The back of a TV stand has to fit a carton 480 mm wide, so it comes in two halves, and this part is one of them. Grooves 3.6 mm wide and 6 deep surround an opening 1450 mm wide; from the seam their floors are 307 mm down and 308 mm up, and in each of the two outer bays a strip with a 1 mm web separates the halves. Uprights 367.5 mm each side of the middle have screw pilots 73.75 and 233.75 mm from the seam, and a shelf in front of the seam takes three 4 mm screws with 16 mm washers, at the middle and 180 mm each side, which must hold both halves. Plugs up to 30 mm across pass through in each of the three bays, the stand must not rack, and 40,000 halves are needed a year.

If both halves are the same piece, one turned upside down, the shop has one program and the buyer can't mix them up. So everything is symmetrical about the middle of the width.

I rout it from white-faced 3 mm MDF, 1461 x 306.5 mm. It enters each side groove by 5.5 mm of the 6, which leaves room to slide it down. Four 4.5 mm holes screw it to the uprights, and that is what stops racking.

Along the seam, three shallow scallops, 2 mm deep, widen the 1 mm gap to 5 mm and let a 4 mm screw pass. They are shallow on purpose: the 16 mm washer still bears on both halves. Three 35 mm holes, one to a bay, let a 30 mm plug through.

The model, in FreeCAD:

```python
"""One half of the back, flat on z = 0 with the origin at its middle; the seam's middle is at y = 153.75, 0.5 beyond the scalloped edge."""

import FreeCAD as App
import Part
from FreeCAD import Vector

HANDS = (-1, 1)  # left and right, or front and rear
BOARD = 15  # every board is MDF that is bought with melamine faces
WIDTH = 1480
BAY = 720  # clear width of the middle bay
BACK_T = 3
BACK_H = 306.5
SEAM_X, SCALLOP_R, SCALLOP_DEPTH = (-180, 0, 180), 12, 2  # screws in the seam clamp both halves to the centre shelf
GROOVE_DEPTH = 6
BACK_PLAY = 0.5
CABLE_D, CABLE_X = 35, (-550, 0, 550)
M4_CLEAR = 4.5
BACK_SCREW_Z = (-80, 80)
INSIDE = WIDTH / 2 - BOARD
DIVIDER_X = (BAY + BOARD) / 2
BACK_W = 2 * (INSIDE + GROOVE_DEPTH - BACK_PLAY)

back = Part.makeBox(BACK_W, BACK_H, BACK_T, Vector(-BACK_W / 2, -BACK_H / 2, 0))
holes = [Part.makeCylinder(CABLE_D / 2, BACK_T, Vector(x, 0, 0)) for x in CABLE_X]
holes += [
    Part.makeCylinder(M4_CLEAR / 2, BACK_T, Vector(s * DIVIDER_X, y, 0))
    for s in HANDS
    for y in BACK_SCREW_Z
]

# room for the seam's screws
scallops = [
    Part.makeCylinder(SCALLOP_R, BACK_T, Vector(x, BACK_H / 2 + SCALLOP_R - SCALLOP_DEPTH, 0))
    for x in SEAM_X
]

result = back.cut(holes + scallops)
Part.show(result)
```
